The panel closes the front of a power supply case, 73.5 wide and 40 high, and passes an 80 N pull from a folding handle into the base. y is from the latch side, z from the underside, x rearward from the panel's front.

- Fan 40 x 40 behind, centre (51, 20), holes 32 apart for 4 mm screws. It blows outward and needs a guard. The base's floor and the cover are cut away for it from y 30.5. Its frame is waisted between the flanges, from x 5 to 20, which leaves room for the far wall's screws and their collars.
- Handle: pivots at x −11, z 20, on two supports 1 mm thick, 33.4 between middles, each with a 2.1 hole.
- C14 inlet, upright: cut-out 27.5 high x 20 wide, centre (19.2, 24.3), snaps into 1 mm.
- Lamp: 4 mm hole at (4.5, 30).
- Latch leaf: passes at y 0.8–2, below z 24, and must stop when its inner face reaches y 6.9.
- Base, 0.8 sheet, M3 screws: floor (x 6.5, y 13 and 24.5), far wall (x 10, z 9 and 31).
- Cover, 0.8 sheet, M3 screw from above: (x 5.4, y 4.2).

Make 100,000 a year.

The handle supports could be separate brackets, but the guard's middle has metal to spare. Two ears are cut there and bent forward, so the panel stays one pressing of 1 mm galvanised steel.

Each ear has a 2.3 mm tip radius. At its hole it carries 40 N on 2.5 mm², or 16 MPa. The ears widen to 9.5 mm at the root, and their waist gives the folded handle something to stop on.

The price is two guard windows, 6.6 to 12.4 mm wide, which need checking with a test finger. The rest of the guard has ring slots 4.5 mm wide and spokes of 1.4 mm. The metal between inlet and near ear narrows to 3.7 mm, so a pull test has to prove it.

Three flanges take the screws: a foot on the floor, a cheek along the far wall and a small tab under the cover. Collars drawn 1 mm deep give 2 mm of M3 thread. The latch slot's edge at y 6.9 is the leaf's stop. The panel is tumbled after pressing.

The model, in FreeCAD:

```python
"""Front panel."""

import math

import FreeCAD as App
import Part
from FreeCAD import Vector

WIDTH = 73.5
HEIGHT = 40
T, R = 0.8, 0.8  # sheet of the base and cover, inner bend radius
RELIEF = 1
M3 = 3
COLLAR_H = 1
TOP_SCREW = (5.4, 4.2)
FAN = 40
FAN_PITCH = 32
FAN_Y, FAN_Z = 51, HEIGHT / 2
FAN_SCREW_HOLE = 4.3
FAN_SCREWS = [(FAN_Y + a * FAN_PITCH / 2, FAN_Z + b * FAN_PITCH / 2) for a in (-1, 1) for b in (-1, 1)]
INLET_Y, INLET_Z = 19.2, 24.3
INLET_CUT = (27.5, 20)
PANEL_T = 1
PANEL_BEND = R + PANEL_T
TAB_Y, TAB_L = (1, 7), 9  # carries the cover's top screw
FOOT_Y, FOOT_L, FOOT_SCREWS = (8, 29.5), 11, [(6.5, 13), (6.5, 24.5)]
CHEEK_Z, CHEEK_L, CHEEK_SCREWS = (2, 38), 14, [(10, FAN_Z - 11), (10, FAN_Z + 11)]
GUARD_RINGS, GUARD_SPOKE = [(8.5, 13), (14.2, 18.7)], 1.4
LAMP_Y, LAMP_Z, LAMP_HOLE = 4.5, 30, 4
EAR_SPAN, EAR_ROOT, EAR_WAIST, EAR_R = 33.4, 9.5, (-7, 5.7), 2.3  # waist: x and width; the folded handle stops on it
EAR_RELIEF, EAR_WINDOW, GUARD_WEB = 0.1, (12.4, 6.6), 4.4
PIVOT_X = -11
PIN_HOLE = 2.1
TOOTH_Z = 24
LATCH_GAP = 6.9  # the panel's edge, which stops the leaf; the leaf's tooth, which locks the supply in its bay, is then 0.4 inside the case's face


def bent(place, start, corner, end, t=PANEL_T, r=R):
    """The section of a sheet bent square, from its middle line: up the panel from start to corner, then out to end."""
    x, v = corner
    a = 1 if end > x else -1
    b = 1 if start > v else -1
    ox, ov = x - a * t / 2, v - b * t / 2  # outer corner
    ix, iv = x + a * t / 2, v + b * t / 2  # inner corner
    cx, cv = ix + a * r, iv + b * r  # centre of the bend

    def halfway(radius):
        d = radius * math.sqrt(0.5)
        return Vector(cx - a * d, cv - b * d, 0)

    outer = Part.Arc(Vector(ox, cv, 0), halfway(r + t), Vector(cx, ov, 0)).toShape()
    out = Part.makePolygon([Vector(cx, ov, 0), Vector(end, ov, 0), Vector(end, iv, 0), Vector(cx, iv, 0)])
    inner = Part.Arc(Vector(cx, iv, 0), halfway(r), Vector(ix, cv, 0)).toShape()
    up = Part.makePolygon([Vector(ix, cv, 0), Vector(ix, start, 0), Vector(ox, start, 0), Vector(ox, cv, 0)])
    face = Part.Face(Part.Wire([outer, *out.Edges, inner, *up.Edges]))
    face.Placement = place
    return face


def level(z):
    """Placement with x and y, at z."""
    return App.Placement(Vector(0, 0, z), App.Rotation())


def along(y):
    """Placement with x and z, at y; its normal points toward the latch side."""
    return App.Placement(Vector(0, y, 0), App.Rotation(Vector(1, 0, 0), 90))


def plate(points):
    """Piece of the panel's sheet with corners at the given y and z."""
    corners = [Vector(0, y, z) for y, z in points]
    return Part.Face(Part.makePolygon(corners + corners[:1])).extrude(Vector(PANEL_T, 0, 0))


def disc(y, z, radius):
    """Round piece of the panel's sheet."""
    return Part.makeCylinder(radius, PANEL_T, Vector(0, y, z), Vector(1, 0, 0))


def rounded(part, radius):
    """The piece of sheet with its corners rounded."""
    return part.makeFillet(radius, [e for e in part.Edges if e.BoundBox.XLength > PANEL_T / 2])


def collars(part, places, t=T, d=M3, h=COLLAR_H):
    """Collars drawn out of the sheet's face at each place, given as a point and a direction."""
    for origin, way in places:
        origin, way = Vector(*origin), Vector(*way)
        part = part.fuse(Part.makeCylinder((d + t) / 2, h, origin, way))
        part = part.cut(Part.makeCylinder(d / 2, h + t, origin - way * t, way))
    return part


def ear(y):
    """Side view of a handle ear, from the end of its bend outward."""
    waist_x, waist = EAR_WAIST
    half = [
        (PIVOT_X, EAR_R),
        (waist_x, waist / 2),
        (-R - 0.2, EAR_ROOT / 2),
        (PANEL_T + R, EAR_ROOT / 2),
    ]
    points = [Vector(x, y + 5, FAN_Z - w) for x, w in half]
    points += [Vector(x, y + 5, FAN_Z + w) for x, w in reversed(half)]
    tip = Part.Arc(points[-1], Vector(PIVOT_X - EAR_R, y + 5, FAN_Z), points[0]).toShape()
    outline = Part.Wire([*Part.makePolygon(points).Edges, tip])
    pin = Part.makeCylinder(PIN_HOLE / 2, 12, Vector(PIVOT_X, y - 6, FAN_Z), Vector(0, 1, 0))
    return Part.Face(outline).extrude(Vector(0, -10, 0)).cut(pin)


t, mid = PANEL_T, PANEL_T / 2
edge = WIDTH - T - PANEL_BEND  # where the cheek's bend begins
root = EAR_SPAN / 2 + mid + R  # where an ear's bend begins

tab_y = TAB_Y[1] + RELIEF
tab_z = HEIGHT - T - PANEL_BEND - 0.5
foot_y = FOOT_Y[1] + RELIEF + 0.3
foot_z = T + PANEL_BEND + 0.5
panel = plate([
    (foot_y, 0),
    (edge, 0),
    (edge, HEIGHT),
    (tab_y, HEIGHT),
    (tab_y, tab_z),
    (TAB_Y[0], tab_z),
    (TAB_Y[0], TOOTH_Z + 1),
    (LATCH_GAP, TOOTH_Z + 1),
    (LATCH_GAP, foot_z),
    (foot_y, foot_z),
])
notch = Vector(mid, LATCH_GAP, TOOTH_Z + 1)
panel = panel.makeFillet(0.5, [e for e in panel.Edges if e.CenterOfMass.distanceToPoint(notch) < 0.01])

inlet = Part.makeBox(
    t, INLET_CUT[1], INLET_CUT[0], Vector(0, INLET_Y - INLET_CUT[1] / 2, INLET_Z - INLET_CUT[0] / 2)
)
panel = panel.cut(rounded(inlet, 2))
panel = panel.cut(disc(LAMP_Y, LAMP_Z, LAMP_HOLE / 2))
for y, z in FAN_SCREWS:
    panel = panel.cut(disc(y, z, FAN_SCREW_HOLE / 2))

# fan guard
(y0, w0), (y1, w1) = zip((root + EAR_RELIEF, GUARD_WEB / 2), EAR_WINDOW)
window = plate([  # an ear is cut from each
    (FAN_Y + y0, FAN_Z - w0 / 2),
    (FAN_Y + y0, FAN_Z + w0 / 2),
    (FAN_Y + y1, FAN_Z + w1 / 2),
    (FAN_Y + y1, FAN_Z - w1 / 2),
])
window = rounded(window, 0.5)
front = max(window.Faces, key=lambda f: f.CenterOfMass.x)
frame = front.makeOffset2D(GUARD_SPOKE).extrude(Vector(-t, 0, 0))
(r0, r1), (r2, r3) = GUARD_RINGS
guard = disc(FAN_Y, FAN_Z, r3).cut(disc(FAN_Y, FAN_Z, r2))
guard = guard.fuse(disc(FAN_Y, FAN_Z, r1).cut(disc(FAN_Y, FAN_Z, r0)))
guard = guard.cut(Part.makeBox(t, GUARD_SPOKE, FAN, Vector(0, FAN_Y - GUARD_SPOKE / 2, FAN_Z - FAN / 2)))
for turn in (0, 180):
    axis = Vector(0, FAN_Y, FAN_Z), Vector(1, 0, 0)
    guard = guard.cut(frame.rotated(*axis, turn)).fuse(window.rotated(*axis, turn))
panel = panel.cut(guard)

for side in (-1, 1):
    y = FAN_Y + side * EAR_SPAN / 2
    sheet = bent(
        level(FAN_Z - EAR_ROOT / 2), FAN_Y + side * (root + 0.5), (mid, y), PIVOT_X - EAR_R - 1
    ).extrude(Vector(0, 0, EAR_ROOT))
    panel = panel.fuse(sheet.common(ear(y)))

tab = bent(along(TAB_Y[1]), 35, (mid, HEIGHT - T - mid), TAB_L).extrude(Vector(0, TAB_Y[0] - TAB_Y[1], 0))
foot = bent(along(FOOT_Y[1]), 5, (mid, T + mid), FOOT_L).extrude(Vector(0, FOOT_Y[0] - FOOT_Y[1], 0))
cheek = bent(level(CHEEK_Z[0]), edge - 0.2, (mid, WIDTH - T - mid), CHEEK_L).extrude(
    Vector(0, 0, CHEEK_Z[1] - CHEEK_Z[0])
)
panel = panel.fuse(tab).fuse(foot).fuse(cheek).removeSplitter()

# the far face of the sheets under each screw's head
PANEL_SCREWS = [((x, y, T + t), (0, 0, 1)) for x, y in FOOT_SCREWS] + [
    ((x, WIDTH - T - t, z), (0, -1, 0)) for x, z in CHEEK_SCREWS
]
LID_SCREW = ((*TOP_SCREW, HEIGHT - T - t), (0, 0, -1))

result = collars(panel, [*PANEL_SCREWS, LID_SCREW], t).removeSplitter()
Part.show(result)
```
